This link joins a small robot's shoulder and elbow, whose parallel axes are 250 mm apart. Measure up from the shoulder axis and out from the middle plane, in mm.
- Shoulder: fits between cheeks 126 apart. Near side: bearing 70 × 90 × 10 at 33–43 out, seal 80 × 100 × 7 at 54–61. Far side: bearing 50 × 65 × 7 at 54–61.
- Gear hub: 34 pilot, face 25.5 out on the near side, twelve M5 on a 62 circle, 127 N m.
- Elbow: 108 wide, carried between two cheeks by housings of 65 (near) and 56 (far), flanged at 63.5 out.
- Elbow motor: 40 square, 96 long, lying across, 97 up and 5 back; its plate sits 72 out on the near side.
- The forearm, 108 × 84, folds in to 39° from this link in front and 45° behind.
- A 19 mm cable bundle runs from shoulder bore to far cheek.
- An end stop strikes the far cheek's rear edge, 100–140 up, with 23 kN.
- Elbow stops: on each side a urethane buffer on the elbow meets a lug inside the cheek, 55.5 below the elbow axis, with about 1 J.
- Hall at 5–40 °C; 1,500 a year.

The link needs a closed barrel at one end and an open fork at the other, with a motor between them. Casting makes that hollow shape without milling away a large block, and 1,500 a year pays for a die. I use A356 with sand cores and mill the seats.

The barrel is 115 mm across with walls of about 6. Its cast flanks stand 61 out, 2 mm clear of each shoulder cheek; the milled faces round its bores stand 61.5 out, 1.5 mm clear. A 12 mm web takes the hub: twelve M5 at 5 N m clamp with 5 kN each, and 12 × 5 kN × 0.15 × 31 mm holds 280 N m against 127.

Aluminium outgrows steel when warm, so the bearing seats are bored 0.04% small, to 89.96 and 64.97.

Two curved scoops in the fork's floor make room for the folded forearm. The far cheek is hollowed for cables, but I leave its rim solid where the stop strikes. Side openings let the motor in and the bundle out.

CAD program (build123d, mm):

```python
"""Upper arm."""

import math
from functools import cache
from types import SimpleNamespace as Sizes
from build123d import *

J2_AT = (-100, 320)  # x, z on the turret
UPPER_ARM = 250
FOREARM = 250
J3_AT = (0, UPPER_ARM)  # on the upper arm
J5_AT = (-FOREARM, 0)  # on the forearm
CENTRE = (0, 0)
DRAFT = 1.2  # castings
STOCK = 1.5  # on machined faces of castings
SHRINK = 0.0004  # of its diameter, off a main bearing's seat: fitted with the casting at 100 C, the ring stays tight to 60 C and its C3 play is just taken up
ZERO_PIN = 4  # at the zero of J1, J2 and J3 a gauge pin passes through reamed holes in both links
LEAD = 0.5  # lead-in of bores
PITCH = {3: 0.5, 4: 0.7, 5: 0.8, 6: 1, 8: 1.25, 20: 1}
SIDES = {"+Z": Plane.XY, "-Z": Plane((0, 0, 0), (1, 0, 0), (0, 0, -1)), "-Y": Plane.XZ, "+Y": Plane((0, 0, 0), (1, 0, 0), (0, 1, 0)),
         "+X": Plane.YZ, "-X": Plane((0, 0, 0), (0, -1, 0), (-1, 0, 0))}


def polar(radius, angle, at=CENTRE):
    return at[0] + radius * math.cos(math.radians(angle)), at[1] + radius * math.sin(math.radians(angle))


def circle_of(diameter, count, start=0, at=CENTRE):
    return [polar(diameter / 2, start + 360 * k / count, at) for k in range(count)]


def corners(a, b, at=CENTRE):
    return [(at[0] + i * a, at[1] + j * b) for i, j in ((1, 1), (-1, 1), (-1, -1), (1, -1))]


def rounded_box(x0, y0, x1, y1, r):
    return [(x1 - r, y1 - r, r), (x0 + r, y1 - r, r), (x0 + r, y0 + r, r), (x1 - r, y0 + r, r)]


def lobes(circles, plane=Plane.XY, inset=0):
    """A face whose edge runs anticlockwise round circles (x, y, r) and along their tangents; r < 0 is a hollow."""
    circles = [(x, y, r - inset) for x, y, r in circles]
    normals = [math.degrees(math.atan2(b[1] - a[1], b[0] - a[0]) - math.acos((a[2] - b[2]) / math.dist(a[:2], b[:2])))
               for a, b in zip(circles, circles[1:] + circles[:1])]
    with BuildLine() as rim:
        for k, (x, y, r) in enumerate(circles):
            come, go, ahead = normals[k - 1], normals[k], circles[(k + 1) % len(circles)]
            turn = (go - come) % 360 - 360 * (r < 0)
            ThreePointArc(*[polar(r, come + turn * part, (x, y)) for part in (0, 0.5, 1)])
            Line(polar(r, go, (x, y)), polar(ahead[2], go, ahead))
    return plane * Face(rim.wire())


def arc_slot(radius, wide, half):
    """A slot with round ends that follows a circle about the origin, half degrees each way from +x."""
    with BuildSketch() as slot:
        with BuildLine(mode=Mode.PRIVATE):
            path = CenterArc(CENTRE, radius, -half, 2 * half)
        SlotArc(path, wide)
    return slot.face()


def flat(points, plane=Plane.XY):
    return plane * Face(Wire.make_polygon([(x, y, 0) for x, y in points]))


def pad(circles, plane, height, taper=DRAFT, edge=0, inset=0):
    """A drafted pad on a plane, its top edge rounded."""
    with BuildPart() as block:
        extrude(lobes(circles, inset=inset), height, taper=taper)
        if edge:
            fillet(block.faces().sort_by(Axis.Z)[-1].edges(), edge)
    return plane * block.part.solid()


def drafted(circles, half, edge=0, inset=0, taper=DRAFT):
    """A body across y that narrows both ways from the parting at y = 0."""
    with BuildPart() as block:
        add(pad(circles, Plane.XZ, half, taper, edge, inset))
        mirror(about=Plane.XZ)
    return block.part.solid()


def both(shape):
    return [shape, shape.mirror(Plane.XZ)]


def brick(x0, x1, y0, y1, z0, z1, edge=0):
    with BuildPart() as block:
        with Locations((x0, y0, z0)):
            Box(x1 - x0, y1 - y0, z1 - z0, align=Align.MIN)
        if edge:
            fillet(block.edges(), edge)
    return block.part.solid()


def facing(level, x0, y0, x1, y1, high=4):
    return Sizes(kind="facing", level=level, box=(x0, y0, x1, y1), high=high, r=0, turn=0)


def pocket(level, x0, y0, x1, y1, r, high=3, turn=0):
    return Sizes(kind="pocket", level=level, box=(x0, y0, x1, y1), high=high, r=r, turn=turn)


def seat(places, d, top, floor, fit=False, island=0, lead=None):
    return Sizes(kind="seat", places=places, d=d, top=top, floor=floor, fit=fit, island=island, lead=LEAD * fit if lead is None else lead)


def drilled(places, d, top, depth, reamed=False, sink=0, spot=False, blind=False):
    return Sizes(kind="drilled", places=places, d=d, top=top, depth=depth, reamed=reamed, sink=sink, spot=spot, core=round(d - 0.2 * reamed, 1), deeper=1 if blind else 0)


def tapped(places, d, top, depth, through=False, deeper=0, sink=0):
    return Sizes(kind="tapped", places=places, d=d, top=top, depth=depth, through=through, sink=sink, core=round(d - PITCH[d], 1), deeper=0 if through else deeper or 2 * PITCH[d])


def groove_face(cut):
    r, (x, y), out = cut.wide / 2, cut.shoulder, cut.d / 2 + 1
    with BuildLine() as rim:
        ThreePointArc((cut.root, -r), (cut.root - r, 0), (cut.root, r))
        for side in (1, -1):
            Line((cut.root, side * r), (x, side * r))
            RadiusArc((x, side * r), (x + cut.tip, side * y), -side * cut.tip)
        Polyline((x + cut.tip, y), (out, y), (out, -y), (x + cut.tip, -y))
    return Plane.XY.offset(cut.floor) * Face(rim.wire())


def shrunk(race):
    return round(race * (1 - SHRINK), 2)


def on_side(side, place):
    """A place as x, y of the side's plane."""
    whole = list(place)
    whole.insert("XYZ".index(side[1]), 0)
    local = SIDES[side].to_local_coords(Vector(whole))
    return local.X, local.Y


def cutter(cut):
    """What one hole or seat takes away."""
    r, top = cut.d / 2, cut.top
    if cut.kind == "seat":
        mouth = [(r, top - cut.lead), (r + cut.lead, top)] if cut.lead else [(r, top)]
        outline = [(cut.island / 2, cut.floor), (r, cut.floor), *mouth, (cut.island / 2, top)]
    elif cut.kind == "drilled" and not cut.deeper:
        mouth = [(r, top - cut.sink / 2 + r), (cut.sink / 2, top)] if cut.sink else [(r, top)]
        outline = [(0, top - cut.depth), (r, top - cut.depth), *mouth, (0, top)]
    else:
        end, core = top - cut.depth, cut.core / 2
        point = [(0, end - cut.deeper - core * math.tan(math.radians(20))), (core, end - cut.deeper), (core, end)] if cut.deeper else [(0, end)]
        mouth = [(r, top - cut.sink / 2 + r), (cut.sink / 2, top)] if cut.sink else [(r, top)]
        outline = [*point, (r, end), *mouth, (0, top)]
    return Solid.revolve(flat(outline, Plane.XZ), 360, Axis.Z)


def machined(cuts):
    """Cuts faces, pockets, seats and holes into the part that is being built."""
    for side, features in cuts.items():
        tools = []
        for cut in features:
            if cut.kind in ("facing", "pocket"):
                (x0, x1), (y0, y1) = map(sorted, zip(on_side(side, cut.box[:2]), on_side(side, cut.box[2:])))
                plane = SIDES[side].offset(cut.level)
                floor = lobes(rounded_box(x0, y0, x1, y1, cut.r), plane) if cut.r else flat([(x0, y0), (x1, y0), (x1, y1), (x0, y1)], plane)
                tools.append(Solid.extrude(floor, plane.z_dir * cut.high).rotate(Axis((0, 0, 0), plane.z_dir), cut.turn))
            elif cut.kind == "channel":
                tools.append(SIDES[side].offset(cut.level) * Solid.extrude(arc_slot(cut.radius, cut.wide, cut.half), (0, 0, cut.high)))
            elif cut.kind == "grooves":
                tool = Solid.extrude(groove_face(cut), (0, 0, cut.top - cut.floor))
                tools += [tool.moved(SIDES[side].location * Rot(0, 0, 360 * k / cut.count)) for k in range(cut.count)]
            else:
                tool = cutter(cut)
                tools += [tool.moved(SIDES[side].location * Pos(*on_side(side, place))) for place in cut.places]
        add(tools, mode=Mode.SUBTRACT)


HTD5 = Sizes(name="HTD 5M", pitch=5, width=9, line=0.57, back=1.1, groove=3.1, depth=2.16, tip=0.43, tooth=((0.55, 1.9), (1.3, 0)), face=10, rim=1)
HTD3 = Sizes(name="HTD 3M", pitch=3, width=6, line=0.38, back=0.8, groove=1.9, depth=1.33, tip=0.25, tooth=((0.35, 1.1), (0.78, 0)), face=6.6, rim=0.8)


def belt_drive(form, driven, driver, teeth):
    """A toothed belt with the distance between its pulleys."""
    r1, r2 = (n * form.pitch / (2 * math.pi) for n in (driven, driver))
    span = teeth * form.pitch / 2
    for _ in range(20):
        lean = math.asin((r1 - r2) / span)
        span = (teeth * form.pitch - r1 * (math.pi + 2 * lean) - r2 * (math.pi - 2 * lean)) / (2 * math.cos(lean))
    return Sizes(form=form, driven=driven, driver=driver, teeth=teeth, r1=r1, r2=r2, span=span, lean=lean)


BELTS = {"J1": belt_drive(HTD5, 40, 25, 78), "J2": belt_drive(HTD5, 24, 24, 70), "J3": belt_drive(HTD3, 28, 32, 132),
         "J4": belt_drive(HTD3, 40, 31, 68), "J5": belt_drive(HTD3, 18, 22, 114), "J6": belt_drive(HTD3, 22, 22, 88)}
WRIST_MOTOR_OFF = 17  # below and above the forearm's axis
BELT_WAY = {"J1": 0, "J2": -37, "J3": -88, "J4": -90,  # from each axis to its motor
            "J5": -math.degrees(math.asin(WRIST_MOTOR_OFF / BELTS["J5"].span)), "J6": math.degrees(math.asin(WRIST_MOTOR_OFF / BELTS["J6"].span))}
MOTOR_AT = {j: polar(BELTS[j].span, BELT_WAY[j], at) for j, at in zip(BELTS, (CENTRE, J2_AT, J3_AT, CENTRE, J5_AT, J5_AT))}
CUP_20 = Sizes(d=70, wide=7.5, holes=circle_of(62, 12), teeth=50.8, low=21.3, boss=32, thick=4.3, bore=16, boss_holes=circle_of(24, 8), screw=5, hub=21, hub_in=4.5, shaft=10, key=(3, 10))
CUP_17 = Sizes(d=60, wide=6.5, holes=circle_of(54, 12, 15), teeth=43.2, low=21.4, boss=27, thick=3.6, bore=11, boss_holes=circle_of(19, 6), screw=5, hub=19, hub_in=3.5, shaft=10, key=(3, 6))
BEARINGS = {"6814": (70, 90, 10), "6810": (50, 65, 7), "6708": (40, 50, 6), "6000": (10, 26, 8), "686": (6, 13, 5), "684": (4, 9, 4)}
FRICTION_SHIM = 0.2  # diamond coated, under each flexspline: with M5 screws at 8 N m into a steel hub, J2 holds 300 N m and J3 180
J2_HUB = Sizes(d=76, thick=5, pilot=34, web=12, screw=5, screw_long=16, screws=circle_of(62, 12, 15))
J3_HUB = Sizes(d=58, thick=3, pilot=28, web=10.4, screw=4, screw_long=12, screws=[polar(23.5, 27 * (k - 4.5)) for k in range(10)])
HUB = Sizes(long=12, nose=1, plain=3.5)  # the nose keeps the cup's floor clear; the threads start deep, so that the screws stretch over 10.7
SHOULDER = Sizes(cup=CUP_20, hub=J2_HUB, side=61.5, cheek=71, spline=53, bearing="6814", bearing_at=33, neck=44, seal=(80, 100, 7), flange=96, flange_thick=5, screw=4,
                 screws=circle_of(88, 8, 22.5), jacks=circle_of(88, 2), lid=7, ring=2.7, flats=0, zero=polar(45, 90))
ELBOW_JOINT = Sizes(cup=CUP_17, hub=J3_HUB, side=54, cheek=63.5, spline=59, bearing="6810", bearing_at=38, neck=48, seal=(65, 78, 6), flange=78, flange_thick=6, screw=3,
                    screws=[polar(36, a + b) for a in (90, 270) for b in (-45, -15, 15, 45)], jacks=circle_of(72, 2, 90), lid=8, ring=3.4, flats=67, zero=polar(38, 225))
SLEEVE = Sizes(bore=44, pilot=56, flange=68, thick=3, screws=circle_of(62, 4, 45), jacks=circle_of(62, 2), below=0.5)  # hollow axle on the cable side
TIE = Sizes(holes=12.5, bar=9, tongue=7, long=24, tip=11, at=14, thick=1.5)  # plate that the harness is tied to


def around(at, places):
    return [(at[0] + x, at[1] + y) for x, y in places]


def tie_holes(at, way):
    return [polar(TIE.holes, way + turn, at) for turn in (90, -90)]


def fork_cuts(j, at):
    """Seats in a fork's two cheeks, for the stub housing and for the cable sleeve."""
    wall, top = j.cheek - j.side - 1, j.cheek + 2.5
    room = corners(j.flats / 2 + 1.5, j.flange / 2 + 0.5, at)
    landing = pocket(j.cheek, *room[2], *room[0], 28, 21) if j.flats else seat([at], j.flange + 1, top, j.cheek)
    return ([landing, seat([at], j.seal[0], j.cheek, j.side, fit=True), tapped(around(at, j.screws), j.screw, j.cheek, wall, True)],
            [seat([at], SLEEVE.flange + 1, top, j.cheek), seat([at], SLEEVE.pilot, j.cheek, j.side, fit=True), tapped(around(at, SLEEVE.screws), 3, j.cheek, wall, True),
             drilled(around(at, [j.zero]), ZERO_PIN, j.cheek + STOCK, wall + STOCK, reamed=True)])


def hub_face(j):
    return j.spline - j.cup.low - FRICTION_SHIM


def hub_seat(j):
    return hub_face(j) - HUB.nose - j.hub.thick


def barrel_cuts(j):
    """Seats in the link between the cheeks: seal, bearing and the flexspline's hub on one side, a bearing on the other."""
    race, web, seal = BEARINGS[j.bearing][1], hub_seat(j), j.side - j.seal[2] - 0.5
    _, far, wide = BEARINGS["6810"]
    return ([seat([CENTRE], j.seal[1], j.side, seal, fit=True), seat([CENTRE], shrunk(race), seal, j.bearing_at, fit=True),
             seat([CENTRE], race - 5, j.bearing_at, web), seat([CENTRE], j.hub.pilot, web, web - j.hub.web - 0.5, fit=True),
             tapped(j.hub.screws, j.hub.screw, web, j.hub.web, True)],
            [seat([CENTRE], shrunk(far), j.side, j.side - wide - SLEEVE.below, fit=True), drilled([j.zero], ZERO_PIN, j.side, 11, reamed=True)])


EARTH_SPOT, EARTH_THREAD = 12, 7.8  # a bare spot face for each link's earth screw


def post(at, d, plane, high, taper=2):
    return Solid.make_cone(d / 2 + high * math.tan(math.radians(taper)), d / 2, high, Plane(plane.from_local_coords(at), plane.x_dir, plane.z_dir))


def cheek(outline, inner, seam):
    """A fork's cheek, which has its outline's size at the cover's seam."""
    return pad(outline, Plane.XZ.offset(inner), seam + STOCK - inner, inset=(inner - seam) * math.tan(math.radians(DRAFT)))


ARM = Sizes(body=[(0, 0, 57.5), (32, 122, 12), (-32, 122, 12)], flank=61, hub=107, inner=55, seam=84, face=104, rim=4, wall=6, tip=44,
            outline=[(11, 95, 35), (442.5, 190, -400), (*J3_AT, 44), (-442.5, 190, -400), (-11, 95, 35)],
            screws=[(x * side, z) for x, z in ((39.5, UPPER_ARM), (40, 130)) for side in (-1, 1)])
ARM_SCOOPS = [((-47, 76), 39), ((46, 100), -45)]  # the folded forearm's room: a point on each scoop's floor, and its lean
ARM_SCOOP_R = 54
ARM_HAUNCH = Sizes(box=(-30, -143, 34, -90, 14), high=8, slope=55)  # blends each cheek into the fork's floor
ARM_BLEND = [(-55, 15), (-45, 100), 7]  # a facet on the body's long edges: where it starts, where it meets the cheek, and how wide it is there
ARM_FRONT_HOLES = [(-76, 106), (76, 106)]
ARM_SIDE_HOLE = (-39, 66)
J3_STOP = Sizes(r=55.5, lug=(11, 18), high=4, angles=(151, 203))
J3_PLATE = Sizes(half=26, thick=3, at=72, screws=corners(20.5, 20.5), window=21.5, ear=5.5)
ARM_ANVIL = (31, 55, 50, 95, 96, 152)  # the far cheek's rim is solid where it meets the back stop
ARM_TIE = Sizes(at=(0, 138), level=ELBOW_JOINT.cheek + 14)
ARM_EARTH = Sizes(at=(-26, 158), level=ELBOW_JOINT.cheek + 4)
ARM_BARREL, ARM_FORK = barrel_cuts(SHOULDER), fork_cuts(ELBOW_JOINT, J3_AT)
ARM_SEAM = [facing(ARM.seam, -48, 58, 48, 297), tapped(ARM.screws, 4, ARM.seam, 8.5), seat([CENTRE], ARM.hub + 3, SHOULDER.side + 2, SHOULDER.side),
            tapped([ARM_SIDE_HOLE], 6, ARM.flank, 7.5, True)]
ARM_CUTS = {
    "-Y": [*ARM_SEAM, *ARM_BARREL[0], *ARM_FORK[0], pocket(J3_PLATE.at, *corners(27.5, 28, MOTOR_AT["J3"])[2], *corners(27.5, 30, MOTOR_AT["J3"])[0], 6.5),
           seat([MOTOR_AT["J3"]], 61, J3_PLATE.at + 3, J3_PLATE.at), tapped(around(MOTOR_AT["J3"], J3_PLATE.screws), 4, J3_PLATE.at, 8.5)],
    "+Y": [*ARM_SEAM, *ARM_BARREL[1], *ARM_FORK[1], seat(tie_holes(ARM_TIE.at, 90), 11, ARM_TIE.level + 2, ARM_TIE.level), tapped(tie_holes(ARM_TIE.at, 90), 3, ARM_TIE.level, 6),
           seat([ARM_EARTH.at], EARTH_SPOT, ARM_EARTH.level + 2, ARM_EARTH.level), tapped([ARM_EARTH.at], 4, ARM_EARTH.level, EARTH_THREAD)],
    "-X": [tapped(ARM_FRONT_HOLES, 4, 46.5, 6, True)],
}


def arm_scoops(grow=0):
    scoops = []
    for floor, lean in ARM_SCOOPS:
        x, z = polar(ARM_SCOOP_R, 90 - lean + math.copysign(90, lean), floor)
        along = polar(1, 90 - lean)
        scoops.append(Solid.make_cylinder(ARM_SCOOP_R + grow, 240, Plane((x, 0, z), (-along[1] * math.copysign(1, lean), 0, abs(along[0])), (along[0], 0, along[1])).offset(-100)))
    return scoops


@cache
def upper_arm_skin():
    lug = corners(J3_STOP.lug[0] / 2, J3_STOP.lug[1] / 2, (0, J3_STOP.r - UPPER_ARM))
    (x0, z0), (x1, z1), wide = ARM_BLEND
    with BuildPart() as skin:
        add(drafted(ARM.body, ARM.flank, edge=2))  # as cast, 2 clear of each of the turret's cheeks
        for i, j in corners(1, 1):
            a, b, c = Vector(i * x0, j * ARM.flank, z0), Vector(i * x1, j * (ARM.flank - wide), z1), Vector(i * (x1 + wide), j * ARM.flank, z1)
            split(bisect_by=Plane(a, z_dir=i * j * (b - a).cross(c - a)), keep=Keep.BOTTOM)
        add(both(post(CENTRE, ARM.hub, Plane.XZ.offset(ARM.flank), SHOULDER.side + STOCK - ARM.flank)))
        add(arm_scoops(), mode=Mode.SUBTRACT)
        add(both(cheek(ARM.outline, ARM.inner, ARM.seam)))
        add(both(pad(rounded_box(*lug[2], *lug[0], 3), SIDES["+Y"].offset(-ARM.inner), J3_STOP.high)))
        add(both(pad(rounded_box(*ARM_HAUNCH.box), SIDES["+Y"].offset(-ARM.inner), ARM_HAUNCH.high, ARM_HAUNCH.slope)))
    return skin.part


@cache
def upper_arm_room():
    j, at, w = SHOULDER, MOTOR_AT["J3"], J3_PLATE.window
    floor, web = Plane.XZ.offset(ELBOW_JOINT.cheek + STOCK), hub_seat(j)
    race = BEARINGS[j.bearing][1] / 2
    with BuildPart() as bay:
        add(pad(ARM.outline, floor, 25, 0, inset=ARM.rim))
        add([post(place, 9, floor.offset(4), 22, 0.1) for place in ARM.screws], mode=Mode.SUBTRACT)
        mirror(about=Plane.XZ)
        add([brick(-50, 50, -J3_PLATE.at - STOCK, 0, 50, at[1] + 33), brick(*ARM_ANVIL, 4)], mode=Mode.SUBTRACT)
        add([post(place, 9, floor, ARM_TIE.level - ELBOW_JOINT.cheek).mirror(Plane.XZ) for place in tie_holes(ARM_TIE.at, 90)], mode=Mode.SUBTRACT)
        add(post(ARM_EARTH.at, EARTH_SPOT - 1, floor, ARM_EARTH.level - ELBOW_JOINT.cheek).mirror(Plane.XZ), mode=Mode.SUBTRACT)
    with BuildPart() as room:
        add(drafted(ARM.body, ARM.flank - 5.5, edge=3, inset=ARM.wall))
        add(post(CENTRE, 72, Plane.XZ.offset(-j.side), 10.5, 10), mode=Mode.SUBTRACT)  # shoulder of the far bearing
        add(arm_scoops(ARM.wall - 1), mode=Mode.SUBTRACT)
        add(Solid.make_cylinder(race + 11, 60, Plane.XZ.offset(web - j.hub.web)), mode=Mode.SUBTRACT)
        add(Solid.make_cylinder(race - 4, 40, Plane.XZ.offset(web + STOCK)))
        add(Solid.make_cylinder(BEARINGS["6810"][1] / 2 - 3, 67, SIDES["+Y"]))
        extrude(lobes([(*polar((w - 6) * math.sqrt(2), 90 * k, at), 6) for k in range(4)], Plane.XZ.offset(20)), ARM.seam - 20)
        extrude(lobes(rounded_box(-22, 69, 26, 121, 14), Plane.XZ.offset(-40)), 40 - ARM.seam)
        add([bay.part, pad(rounded_box(-34, -210, 34, -166, 10), SIDES["+Y"].offset(ARM.inner + ARM.wall), 8, 0)])
        add(post(J3_AT, ELBOW_JOINT.seal[0] - 4, Plane.XZ.offset(ARM.inner - 3), 20, 0.1))
        add(post(J3_AT, SLEEVE.pilot - 4, Plane.XZ.offset(ARM.inner - 3), 20, 0.1).mirror(Plane.XZ))
    return room.part


with BuildPart() as arm:
    add(upper_arm_skin())
    add(upper_arm_room(), mode=Mode.SUBTRACT)
    machined(ARM_CUTS)

result = arm.part
```
